Between a rotor shaft and a removable propeller we need a driver that also keeps the shaft from dropping out when the propeller is off. Heights count from the shell joint: the shaft is 2 mm thick up to 12.2 mm, then 1.7 mm and knurled from 12.5 to 16.5 mm; the bearing below ends at 8.5 mm, and only its inner ring may be touched; the pod's hole is 4.5 mm wide and ends near 10.4 mm; and the propeller's hub, 6 mm outside, starts at 12.5 mm, has its inner floor at 23 mm and will be bored to suit. A 1.7 mm tapping screw comes down through that floor to 18.2 mm, peak torque is 6 mN m, lift is 0.6 N, and the yearly need is 200,000.

Torque and holding-down are kept apart here. Two flats, 3 mm across at the top and running from 17 to 23 mm, drive the hub, so the screw carries only the lift. The rest is a slim cone, 3.7 mm at its tip, that lets the propeller slide on and off.

The piece is moulded in acetal, which is tough enough for a press on the knurl and for a screw thread. Its bore has two steps, 1.95 and 1.65 mm, to match the shaft, and above it a pilot hole gives the screw 4.8 mm of thread.

The foot ends at 8.8 mm, which leaves 0.3 mm over the bearing for end play, and is only 3.2 mm across, to stay off the bearing's shield; that is to be checked on the bought bearing. The widest point, about 3.9 mm, lies at 11.4 mm, in the open gap between pod and hub. The mould parts there, where a trace of flash can't rub.

CAD program (FreeCAD, mm):

```python
"""Drive dog."""

import math
import FreeCAD as App
import Part
from FreeCAD import Vector

DRAFT = 0.6
PLAY = 0.2
SCREW_D = 1.7
PILOT_D = 0.8 * SCREW_D  # at its mouth
SHAFT_D, SHAFT_Z, SHAFT_L, KNURL_L = 2, -12, 28.5, 4
STEM_D, STEM_Z = 1.7, SHAFT_Z + SHAFT_L - KNURL_L  # the shaft's upper end is thinner, so that its knurl passes the bearings
DOG_D = 3.7
DOG_FLATS = 3
DOG_STEP = 17
DOG_TOP = 23
DOG_BELT = 11.4  # the dog is widest, parted and gated here, in the free gap between pod and hub
HOLDER_TOP = 8.5
TIGHT = 0.05
END_PLAY = 0.3


def pin(d, tip, root):
    """A drafted boss or cored hole along z, d across at its tip."""
    long = abs(tip - root)
    return Part.makeCone(d / 2 + long * math.tan(math.radians(DRAFT)), d / 2, long, Vector(0, 0, root), Vector(0, 0, tip - root))


def pilot(end, mouth):
    """A cored hole for a tapping screw, narrowing from its mouth."""
    return pin(PILOT_D - 2 * abs(end - mouth) * math.tan(math.radians(DRAFT)), end, mouth)


def rib(long, wide, tip, root, y):
    """A drafted pocket along z, long in x and wide in y at its tip."""
    grow = abs(tip - root) * math.tan(math.radians(DRAFT))
    section = [(y - wide / 2, tip), (y + wide / 2, tip), (y + wide / 2 + grow, root), (y - wide / 2 - grow, root)]
    points = [Vector(-long / 2, v, z) for v, z in section]
    return Part.Face(Part.makePolygon(points + points[:1])).extrude(Vector(long, 0, 0))


def dog_head(root):
    """The drive dog's outside: a slim cone with two flats."""
    head = pin(DOG_D, DOG_TOP, root)
    for way in (1, -1):
        head = head.cut(rib(6, 2, DOG_STEP, DOG_TOP + 1, way * (DOG_FLATS / 2 + 1.07)))
    return head.removeSplitter()


def turned(outline):
    """An outline of (radius, z) points, revolved around z."""
    points = [Vector(r, 0, z) for r, z in outline]
    return Part.Face(Part.makePolygon(points + points[:1])).revolve(Vector(0, 0, 0), Vector(0, 0, 1), 360)


foot, bore, stem = HOLDER_TOP + END_PLAY, (SHAFT_D - TIGHT) / 2, (STEM_D - TIGHT) / 2
dog = dog_head(DOG_BELT)
dog = dog.makeChamfer(0.25, [e for e in dog.Edges if all(abs(v.Z - DOG_TOP) < 1e-4 for v in e.Vertexes)])
belt = DOG_D / 2 + (DOG_TOP - DOG_BELT) * math.tan(math.radians(DRAFT))
dog = dog.fuse(turned([(0, foot), (1.6, foot), (belt - 0.03, foot + 0.6), (belt, DOG_BELT), (0, DOG_BELT)])).removeSplitter()
end = SHAFT_Z + SHAFT_L + PLAY
dog = dog.cut(turned([(0, foot), (bore + 0.25, foot), (bore, foot + 0.3), (bore, STEM_Z - 0.25), (stem, STEM_Z + 0.05), (stem, end), (0, end)]))
dog = dog.cut(pilot(end - 0.1, DOG_TOP))

result = dog.removeSplitter()
Part.show(result)
```
